Two motor leads, 13.5 and 7 mm thick, rise in a free arc beside a robot's turret and need a fixed place to be tied, so that they don't swing when the turret turns. The only footing is a level cast lug with two M6 threads 30 mm apart, whose edge lies 16 mm to one side of them; the ties belong 100 to 110 mm above the lug, at two points about 50 mm apart, in an upright plane some 35 mm beyond the midpoint of the threads. People will grab it, so it must take 100 N at tie height in any direction. Each of 100 robots a year needs one.

One bent strip does the job: a foot on the lug and a post standing up from its end. It is laser-cut from 6 mm S235, which needs no tooling, and bent once round a 6 mm inside radius.

The foot is 28 mm wide, so its half width of 14 mm stays on the lug. The post keeps that width and spreads at the top into a bar of 76 × 26 mm. Two 6 mm holes in it, 52 mm apart and 105 mm up, take the ties.

A 100 N pull gives 10.5 N m at the foot. The weakest section runs through the nearer screw hole, 21.4 mm wide: 10,500 / (21.4 × 6² / 6) = 82 MPa, about a third of yield. That screw sits 18 mm from the post's face, so its head clears the bend. The foot's holes are drilled after bending, which keeps them true to the post.

Square corners and sharp laser-cut edges would cut the hands that grab the bracket. So the bar's four corners get a 5 mm radius in the laser cut, and the edges, those of the tie holes too, are broken by 0.4 mm. The two inner corners, where the bar meets the post, have the same radius, so that the edge tool can run round them.

CAD program (FreeCAD, mm):

```python
"""Cable bracket. Its foot lies on z = 0 and reaches toward -y; the post stands at y = 0."""

import FreeCAD as App
import Part
from FreeCAD import Vector

EDGE_BREAK = 0.4  # on the cut edges of plates and castings that a hand meets
CLEARANCE = {3: 3.4, 4: 4.5, 5: 5.5, 6: 6.6, 8: 9, 10: 11, 12: 13.5, 16: 17.5}


def outline_of(across, points):
    """An upright face, from (across, z) corners; a third number rounds that square corner."""
    corners = [across * p[0] + Vector(0, 0, p[1]) for p in points]
    bends = []
    for i, corner in enumerate(corners):
        if len(points[i]) == 3:
            radius = points[i][2]
            back = (corners[i - 1] - corner).normalize()
            ahead = (corners[(i + 1) % len(corners)] - corner).normalize()
            middle = corner + (back + ahead) * (radius * (1 - 0.5 ** 0.5))
            bends.append((corner + back * radius, middle, corner + ahead * radius))
        else:
            bends.append((corner,))
    edges = []
    for i, bend in enumerate(bends):
        edges.append(Part.LineSegment(bends[i - 1][-1], bend[0]).toShape())
        if len(bend) == 3:
            edges.append(Part.Arc(*bend).toShape())
    return Part.Face(Part.Wire(edges))


LUG_PITCH = 30
BRACKET_T, BRACKET_BEND, BRACKET_W, BRACKET_FOOT, BRACKET_H, BRACKET_BAR = 6, 6, 28, 58, 118, (76, 26)
BRACKET_CORNER = 5  # radius of the bar's corners, and of the inner ones below it

BRACKET_HOLES = [(0, 10 - BRACKET_FOOT + y) for y in (0, LUG_PITCH)]
BRACKET_POST = [(side * x, z, *r) for side in (1, -1) for x, z, *r in [(BRACKET_W / 2, BRACKET_T + BRACKET_BEND), (BRACKET_W / 2, BRACKET_H - BRACKET_BAR[1], BRACKET_CORNER),
                                                               (BRACKET_BAR[0] / 2, BRACKET_H - BRACKET_BAR[1], BRACKET_CORNER), (BRACKET_BAR[0] / 2, BRACKET_H, BRACKET_CORNER)][::side]]
BRACKET_TIES, TIE_HOLE = [(x, BRACKET_H - BRACKET_BAR[1] / 2) for x in (-26, 26)], 6

outer = BRACKET_T + BRACKET_BEND
foot = [(-BRACKET_FOOT, 0), (BRACKET_T, 0, outer), (BRACKET_T, outer + 1), (0, outer + 1), (0, BRACKET_T, BRACKET_BEND), (-BRACKET_FOOT, BRACKET_T)]
bracket = outline_of(Vector(0, 1, 0), foot).extrude(Vector(BRACKET_W, 0, 0)).translated(Vector(-BRACKET_W / 2, 0, 0))
post = outline_of(Vector(1, 0, 0), BRACKET_POST).extrude(Vector(0, BRACKET_T, 0))
bracket = bracket.fuse(post).removeSplitter()
for x, z in BRACKET_TIES:
    bracket = bracket.cut(Part.makeCylinder(TIE_HOLE / 2, BRACKET_T, Vector(x, 0, z), Vector(0, 1, 0)))

# The laser-cut edges: no lines through the thickness, and none across the strip where the bend starts and ends
cut_edges = [e for e in bracket.Edges if e.Length > BRACKET_T + 1 and (abs(e.CenterOfMass.x) > 1 or e.CenterOfMass.Length > 2 * outer)]
bracket = bracket.makeChamfer(EDGE_BREAK, cut_edges)
for x, y in BRACKET_HOLES:
    bracket = bracket.cut(Part.makeCylinder(CLEARANCE[6] / 2, BRACKET_T, Vector(x, y, 0)))

result = bracket
Part.show(result)
```
